- Closes the opening on top of a robot's elbow, through which a fitter reaches a motor and its plugs.
- Datum: the elbow's upright centre line, x forward. The opening runs from x = −22 to +33.5 mm and 24 mm to each side.
- The flat seat round it has four M4 threads, at x = −26 and +29, each 40 mm to left and right.
- A foam gasket lies between, 2 mm thick, with 7.5 mm holes round the screws. It seals when squeezed to 1.3 mm and is ruined by much more.
- Screw heads mustn't catch sleeves or collect chips.
- Coolant spray and wiping; no load but a leaning hand.
- 2,000 a year.

Foam gives no feel for when to stop tightening, so the lid itself must set the gap. Under each screw I cast a pip 7.3 mm across and 1.3 high. It passes through the gasket's hole and lands on the seat, so the foam stops at 35% squeeze. The pips also hold the gasket in place during fitting.

Pips, lobes and relief come free in a pressure die casting, and the yearly number carries the die. The material is A380, painted.

The plate is 3 mm thick. Four round lobes of 9 mm radius carry the screws outside the opening. Their 4.5 mm holes have 90° countersinks 9 mm wide, so the heads lie flush; the sinks are 2.25 mm deep and leave metal below.

Across the middle the top is 0.9 mm lower, which still leaves 2.1 mm. Behind it stands a slotted round button, 20 mm across and 2 high.

The part in build123d (millimetres):

```python
"""Elbow lid."""

from build123d import *

COVER_SEAM = 1.3
PIP_WALL = 1.2
CLEAR = {3: 3.4, 4: 4.5, 5: 5.5, 6: 6.6, 8: 9, 10: 12}
PIP = {screw: CLEAR[screw] + 2 * PIP_WALL + 0.4 for screw in (3, 4)}
LID_T, LID_LOBE, LID_SPOTS = 3, 9, [(-26, -40), (-26, 40), (29, -40), (29, 40)]
LID_OUTLINE = [(-49.5, 0), (-48.5, 40), (-13, 43), (19.5, 32), (20, 40), (38, 40), (39, 0)]
LID_STEP = -13
LID_BUTTON = (-27, 20)


def arch(half):
    """An outline from its half at u > 0."""
    return half + [(-u, v) for u, v in reversed(half) if u]


def doubled(half):
    """An outline from its half at v > 0."""
    return half + [(u, -v) for u, v in reversed(half) if v]


def point(axis, level, u=0, v=0):
    return Vector({"X": (level, u, v), "Y": (u, level, v), "Z": (u, v, level)}[axis[-1]])


def rod(axis, a, b, d, at=(0, 0), d_end=None):
    """A cylinder, or a cone that ends at d_end, from level a to level b."""
    plane = Plane(point(axis, a, *at), x_dir=point(axis, 0, 0.6, 0.8), z_dir=point(axis, b - a))
    return Solid.make_cone(d / 2, d_end / 2, abs(b - a), plane) if d_end else Solid.make_cylinder(d / 2, abs(b - a), plane)


def outline_face(axis, level, outline, radius=0):
    face = Face(Wire.make_polygon([point(axis, level, *p) for p in outline]))
    return face.fillet_2d(radius, face.vertices()) if radius else face


def prism(axis, a, b, outline, radius=0):
    return Solid.extrude(outline_face(axis, a, outline, radius), point(axis, b - a))


def take(*bodies):
    """Cuts bodies from the part that is being built."""
    add(list(bodies), mode=Mode.SUBTRACT)


def pips(axis, level, side, spots, screw):
    """The stops under a cover on foam; the cover rises from this level toward `side`."""
    return [rod(axis, level, level - side * COVER_SEAM, PIP[screw], at, PIP[screw] - 0.2) for at in spots]


def lid_face():
    with BuildSketch() as sketch:
        Polygon(*reversed(doubled(LID_OUTLINE)), align=None)
        with Locations(*LID_SPOTS):
            Circle(LID_LOBE)
    return sketch.face()


button, d = LID_BUTTON
with BuildPart() as part:
    extrude(lid_face(), amount=LID_T, dir=(0, 0, 1))
    take(prism("Y", -60, 60, [(LID_STEP, LID_T), (LID_STEP + 0.4, LID_T - 0.9), (17, LID_T - 0.9), (19, LID_T)]))
    add(rod("Z", LID_T, LID_T + 2, d, (button, 0), d - 2))
    take(prism("X", button - d, button + d, arch([(1.5, LID_T + 0.6), (2, LID_T + 3)])))
    add(pips("Z", 0, 1, LID_SPOTS, 4))
    with Locations(*[(x, y, LID_T) for x, y in LID_SPOTS]):
        CounterSinkHole(CLEAR[4] / 2, 4.5, counter_sink_angle=90)

result = part.part
```
